- Job: the seat on which a 235 kg welding robot is bolted to its floor pedestal. It must be flat, so that the robot's cast base isn't strained.
- Above, from the robot's upright axis: three M20 screws on a 436 mm circle at 60°, 180° and 300°, reaching 20 mm below the seat; two 12 mm locating pins on a 340 mm circle at 90° and 270°.
- Below: a box of four 5 mm steel walls, 512 × 678 mm outside, centred on the axis, with the 180° screw toward a long wall. The walls are joined permanently to this part.
- Load: 3,100 Nm of tilting moment from any side, when the robot stops hard.
- Indoors, with weld spatter and dust.
- 400 a year.

The seat has to be flat after the walls are welded on, and welding will pull any plate. So I cut it from 20 mm S235, which welds readily, and face it to 18 mm on the finished pedestal. The M20 threads and the 12 mm pin holes are made then too, so they are true to the faced seat.

The worst screw pulls 3,100 / (1.5 × 0.218) = 9.5 kN. Taken as a 300 mm wide strip across the 502 mm between the long walls, the plate sees 9,500 × 502 / 4 over 300 × 18² / 6, or 74 MPa. The threads go right through, which gives the screws the full 18 mm.

The plate is 524 × 690 mm, 6 mm past the walls all round, which leaves a ledge for the outside fillet welds. A 60 mm hole in the middle vents the box. Plasma cutting is accurate enough for the outline. The edges are broken by 0.3 mm by hand, because the plate is too large to tumble.

CAD program (FreeCAD, mm):

```python
"""Pedestal top."""

import math
import FreeCAD as App
import Part
from FreeCAD import Vector

EDGE_BREAK = 0.3
MIDDLE = [(0, 0)]


def polar(r, angle, about=(0, 0)):
    return (about[0] + r * math.cos(math.radians(angle)), about[1] + r * math.sin(math.radians(angle)))


def ring(d, count, start=0, about=(0, 0)):
    return [polar(d / 2, start + 360 * k / count, about) for k in range(count)]


PEDESTAL_L = 524
PEDESTAL_W = 690
TOP_T = 18
VENT_D = 60
FOOT_BOLTS = ring(436, 3, 180)
FOOT_PINS = ring(340, 2, 90)
FOOT_PIN = (12, 30)


def holes(d, z0, z1, at=MIDDLE):
    return [Part.makeCylinder(d / 2, z1 - z0, Vector(x, y, z0)) for x, y in at]


def plate(length, width, thickness, r, *drilled):
    """A flat cut piece; drilled: (diameter, places)."""
    piece = Part.makeBox(length, width, thickness, Vector(-length / 2, -width / 2, 0))
    piece = piece.makeFillet(r, [e for e in piece.Edges if abs(e.CenterOfMass.z - thickness / 2) < 0.01])
    for d, at in drilled:
        piece = piece.cut(holes(d, -1, thickness + 1, at))
    return piece


def break_edges(piece, faces):
    """The cut edges round these faces of a plate or sheet that is too large to tumble."""
    return piece.makeChamfer(EDGE_BREAK, [edge for face in faces for edge in face.Edges])


top = plate(PEDESTAL_L, PEDESTAL_W, TOP_T, 6, (VENT_D, MIDDLE))
top = break_edges(top, [f for f in top.Faces if abs(f.CenterOfMass.z - TOP_T / 2) > TOP_T / 2 - 0.01])
top = top.cut(holes(20, -1, TOP_T + 1, FOOT_BOLTS) + holes(FOOT_PIN[0], -1, TOP_T + 1, FOOT_PINS))

result = top
Part.show(result)
```
